The laminated core of a small alternator, 10 mm thick with a 45.6 mm bore, has nine teeth 7 mm wide, with shoes out to radius 24.3 and 2.4 mm between them, and slots out to radius 35; both of its ends need a part that keeps the coils, 35 turns of 0.5 mm wire in three layers, off the steel and in place on their teeth. A 44 mm magnet turns inside, and the faces that grip the core leave an opening of at least 74 mm at each end. On one end a fixed tongue, 3 mm wide, reaches in to radius 35 and must set the core's angle with 3 degrees of adjustment each way, and the yearly need is 6,000.

Nine slot linings and a ring in one piece call for moulding; glass-filled PBT insulates and stays stiff in thin walls.

The cap lies on the core with a 1 mm floor and reaches 3 mm into every slot. Two caps hold the wire about 1 mm off the steel, and the 4 mm between them is bridged by the taut coil.

Guards 2.7 mm high stand inside and outside the coils. That is the floor plus 1.7 mm of winding, so the wire can't slip toward the magnet or outward. The cap fills radii 23.3 to 36.5, clear of the magnet and of the 74 mm openings.

A 6.9 mm notch in the outer edge takes the tongue. The tongue first meets the notch at the cap's rim, at radius 36.5, where 3 degrees take 1.91 mm; the notch leaves 1.95 mm on each side. A 6.6 mm notch would leave 1.8 mm, which is only 2.8 degrees there. The notch is on every cap, so one mould serves both ends.

The part in CadQuery (millimetres):

```python
"""Tacho cap. Covers one end of the pack, which lies below z = 0, and reaches into its slots; two guards keep the coils in place."""

from math import cos, radians, sin
import cadquery as cq

TACHO_BORE = 45.6
TACHO_TEETH = 9
TOOTH_W, TACHO_YOKE_R, TACHO_SHOE_R = 7, 35, 24.3
CAP_T, CAP_PLAY, CAP_DEPTH, CAP_GUARD_H, CAP_RADII = 1, 0.05, 3, 2.7, (23.3, 36.5)  # the insulating caps on both ends of the pack
TONGUE_R = 35
TONGUE_NOTCH_W = 6.9  # lets the 3 mm tongue turn 3 degrees each way at the cap's rim


def tacho_slot_corners():
    """A slot about +x, between two parallel-sided teeth."""
    half = radians(180 / TACHO_TEETH)
    flank = [
        (along * cos(half) + TOOTH_W / 2 * sin(half), along * sin(half) - TOOTH_W / 2 * cos(half))
        for along in (TACHO_SHOE_R + 0.5, TACHO_YOKE_R - 0.5)
    ]
    side = [(TACHO_BORE / 2 - 1, 1.2), (TACHO_SHOE_R, 1.2), *flank]
    return [(r, -w) for r, w in side] + [(TACHO_YOKE_R + 0.5, 0)] + side[::-1]


inner, outer = CAP_RADII
slot = (
    cq.Workplane("XY")
    .polyline(tacho_slot_corners())
    .close()
    .offset2D(-CAP_PLAY, "intersection")
    .extrude(-CAP_DEPTH)
)
window = (
    cq.Workplane("XY")
    .polyline(tacho_slot_corners()[1:-1])
    .close()
    .offset2D(-CAP_PLAY - CAP_T, "intersection")
    .extrude(CAP_DEPTH, both=True)
    .union(cq.Workplane("XY").box(6, 4, 2 * CAP_DEPTH).translate((TACHO_SHOE_R, 0, 0)))
)

cap = (
    cq.Workplane("XZ")
    .polyline([
        (inner, 0),
        (outer, 0),
        (outer, CAP_GUARD_H),
        (outer - 1, CAP_GUARD_H),
        (outer - 1, CAP_T),
        (inner + 1, CAP_T),
        (inner + 1, CAP_GUARD_H),
        (inner, CAP_GUARD_H),
    ])
    .close()
    .revolve(360, (0, 0), (0, 1))
)
angles = [(k + 0.5) * 360 / TACHO_TEETH for k in range(TACHO_TEETH)]
for angle in angles:
    cap = cap.union(slot.rotate((0, 0, 0), (0, 0, 1), angle))
for angle in angles:
    cap = cap.cut(window.rotate((0, 0, 0), (0, 0, 1), angle))

notch = (
    cq.Workplane("XY")
    .box(5, TONGUE_NOTCH_W, CAP_GUARD_H, centered=(False, True, False))
    .translate((TONGUE_R - 0.3, 0, 0))
)
result = cap.cut(notch)
```
